- Stops a battery pack from sliding aft out of its cradle in a model submersible. It must come off quickly to let the pack out, with the hull open at the joint.
- Heights are from the hull's axis, lengths forward from the joint plane.
- The pack is 29 mm square and weighs 112 g. Its end face is at 25 mm, its underside 25 mm below the axis, on a flat floor. Foam at its far end pushes it aft.
- Its leads leave that end face 11 mm to port, 9 mm below the axis.
- The cradle ends in an upright plate whose near face is at 6.05 mm and whose top is level with the floor; its lower edge is an arc of 35.4 mm radius about the axis. It has a 3.4 mm hole on the centreline, 31 mm below the axis, with an M3 thread behind. The 5.5 mm heads of two other screws stand on it, 8 mm to either side of that hole.
- The hull's mouth has a radius of 36 mm.
- Snatching the boat up adds 2.1 N. Ten a year.

Quick removal means one screw, and the thread on the centreline offers it. The keeper is an L, 10 mm wide, which leaves 0.25 mm to the screw head on each side: a foot against the upright plate, and a block that lies on the cradle's floor and reaches forward to the pack's end at 25 mm.

The block is 10 mm high, so it bears on the pack from 25 to 15 mm below the axis and stays clear of the leads. The floor under it keeps it from turning about the screw.

The pack pushes above the screw and tries to tip the keeper aft. So the foot runs 3.5 mm below the screw and bears there. With 2.1 N at the block's top edge, 16 mm up, the screw sees about 2.1 × 19.5 / 3.5 = 12 N, and the foam's push adds to this in the same ratio. The foot is 4.5 mm thick.

Printed in PA12 on its side, the L lies within the layers, and no layer joint crosses its corner.

The model, in FreeCAD:

```python
"""Battery keeper. Lies on the cradle's floor and holds the pack against its foam; one screw frees it. The origin is on the hull's axis at the joint plane: x to port, y up, z forward."""

import FreeCAD as App
import Part
from FreeCAD import Vector

BOND = 0.05  # film of epoxy or solder
SEAL_GAP = 4  # between the hull's halves, half of it on each side of the joint plane
RIM_T = 2
SEAT_T = 5
KEEL_TOP = -27
KEEL_SCREW_Y = -31
LIP_T = 3
FRAME_T = 2
BATTERY_AT = 25
KEEPER_W, KEEPER_T, KEEPER_FOOT, KEEPER_TOP = 10, 4.5, -34.5, -15
RIM_Z = SEAL_GAP / 2 + RIM_T
KEEL_AT = RIM_Z + SEAT_T + BOND  # far face of the upright plate
CRADLE_FLOOR = KEEL_TOP + FRAME_T

lip = KEEL_AT - LIP_T
outline = [
    (KEEPER_FOOT, lip - KEEPER_T),
    (KEEPER_TOP, lip - KEEPER_T),
    (KEEPER_TOP, BATTERY_AT),
    (CRADLE_FLOOR, BATTERY_AT),
    (CRADLE_FLOOR, lip),
    (KEEPER_FOOT, lip),
]
points = [Vector(-KEEPER_W / 2, y, z) for y, z in outline]
profile = Part.Face(Part.makePolygon(points + points[:1]))
keeper = profile.extrude(Vector(KEEPER_W, 0, 0))
keeper = keeper.cut(Part.makeCylinder(3.4 / 2, KEEPER_T, Vector(0, KEEL_SCREW_Y, lip - KEEPER_T)))

result = keeper
Part.show(result)
```
